- Connects a servo's crank to a lever that works the parcel hooks of a drone.
- Pins: one at each end, 4 mm in diameter with 6 mm between their shoulders, parallel, 184.2 mm apart.
- Motion: the crank turns 128° in under a second at each delivery; the link swings freely on both pins.
- Force: the hanging parcel pushes it lengthwise with up to 70 N. If the hooks jam, the stalled servo gives about 170 N with the crank square to the link, and 1,100 N at the crank's stop, just past dead centre.
- The distance between the pins sets the angle at which the hooks stand under the parcel, about 2.4° for each millimetre, so it must not drift. The crank's stop sets how far it locks past dead centre.
- Damp, dusty air; 200 a year.

The parcel pushes on this link rather than pulling, so it is a strut and buckling is the first question. I take a flat bar section of 6 × 5 mm in 6061-T6. Over 184 mm with pinned ends it buckles at π² × 69,000 × 62.5 / 184² = 1,250 N, just above the servo's 1,100 N. A jam nearer dead centre is to be tested.

It is cut by laser from 5 mm plate. On pins with 6 mm between shoulders that leaves 1 mm of side play, so small errors of alignment do not bind it.

The ends widen to 10 mm rounds, which leave about 3 mm of metal around each eye. Both eyes are drilled and reamed to 4.1 mm in one jig. The laser alone would leave a rough, slightly tapered bore, and the jig fixes the 184.2 mm on which the hooks' angle under the parcel depends. The link is straight and the same at both ends, so it cannot be fitted the wrong way round.

The model, in FreeCAD:

```python
"""Release link."""

import math
import FreeCAD as App
import Part
from FreeCAD import Vector

SHAFT_X = 189
LEVER_R = 28
LEVER_SHUT = 30
CRANK_R = 19
LINK_T = 5
LINK_EYE = 4.1
CRANK_OVER = 8
LEVER_X = SHAFT_X + LEVER_R * math.sin(math.radians(LEVER_SHUT))


def polar(r, angle):
    return r * math.cos(math.radians(angle)), r * math.sin(math.radians(angle))


CRANK_PIN = polar(CRANK_R, CRANK_OVER)
LINK_L = math.dist(CRANK_PIN, (LEVER_X, 0))

# The 6 wide bar runs into the round ends of radius 5
end = LINK_L / 2 + 5
neck = LINK_L / 2 - math.sqrt(5**2 - 3**2)
outline = Part.Wire([
    Part.LineSegment(Vector(-neck, -3, 0), Vector(neck, -3, 0)).toShape(),
    Part.Arc(Vector(neck, -3, 0), Vector(end, 0, 0), Vector(neck, 3, 0)).toShape(),
    Part.LineSegment(Vector(neck, 3, 0), Vector(-neck, 3, 0)).toShape(),
    Part.Arc(Vector(-neck, 3, 0), Vector(-end, 0, 0), Vector(-neck, -3, 0)).toShape(),
])
link = Part.Face(outline).extrude(Vector(0, 0, LINK_T))
for x in (LINK_L / 2, -LINK_L / 2):
    link = link.cut(Part.makeCylinder(LINK_EYE / 2, LINK_T, Vector(x, 0, 0)))

result = link
Part.show(result)
```
